- Guides the sliding pin that holds and drops the bait under a fishing drone. There is one in each jaw of an aluminium hook, and both are to be the same.
- Pin: stainless, 2.96 mm, sliding about 10 mm.
- Jaws: 5 mm bore, 6 mm long.
- The front bush ends flush with its jaw's outer face. The rear one stands 1.2 mm out of its jaw, into a 5.1 mm bore in the mechanism's housing, and centres that on the pin.
- When shut, the pin enters the front bush by only 3.4 mm, of which the last 0.5 is chamfered.
- Load: up to 50 N on one bush when the line snatches, as the bait's ring may hang off centre.
- Sea water and sand; nobody will grease it.
- 8,000 a year.

Without grease, and in sea water, the pin should not rub on aluminium. Acetal slides dry on stainless steel and hardly swells when wet, so the fit lasts.

The bore is 3.1 mm, 0.14 over the pin, to leave play after the bush has been pressed in. The outside is 5.05 mm: 0.05 of press in the jaw, and still 0.05 free in the housing's 5.1 bore. The wall is just under 1 mm.

A length of 6 mm fills the front jaw. The same bush in the rear jaw, set 1.2 proud, still has 4.8 mm in the bore, and 4.5 mm of grip behind its chamfer. At the front only 2.9 mm carries fully: 50 N over 2.96 x 2.9 mm is 6 MPa, which acetal bears.

Both outer ends have 0.3 mm chamfers, so it starts straight from either end. It is a plain sleeve, turned, drilled and parted from rod.

The model, in build123d:

```python
"""Pin bush. Lines each jaw, so that the pin needs no grease and touches no wet aluminium."""

from build123d import *

PIN_GUIDE = 3.1
PIN_BUSH_D, PIN_BUSH_L, PIN_BUSH_PRESS = 5, 6, 0.05


def turned(*profile):
    """A solid of revolution about z through (radius, height) points."""
    return Solid.revolve(Face(Wire.make_polygon([(r, 0, z) for r, z in profile])), 360, Axis.Z)


r, bore = (PIN_BUSH_D + PIN_BUSH_PRESS) / 2, PIN_GUIDE / 2
with BuildPart() as bush:
    add(turned((bore, 0), (r - 0.3, 0), (r, 0.3), (r, PIN_BUSH_L - 0.3), (r - 0.3, PIN_BUSH_L), (bore, PIN_BUSH_L)))

result = bush.part
```
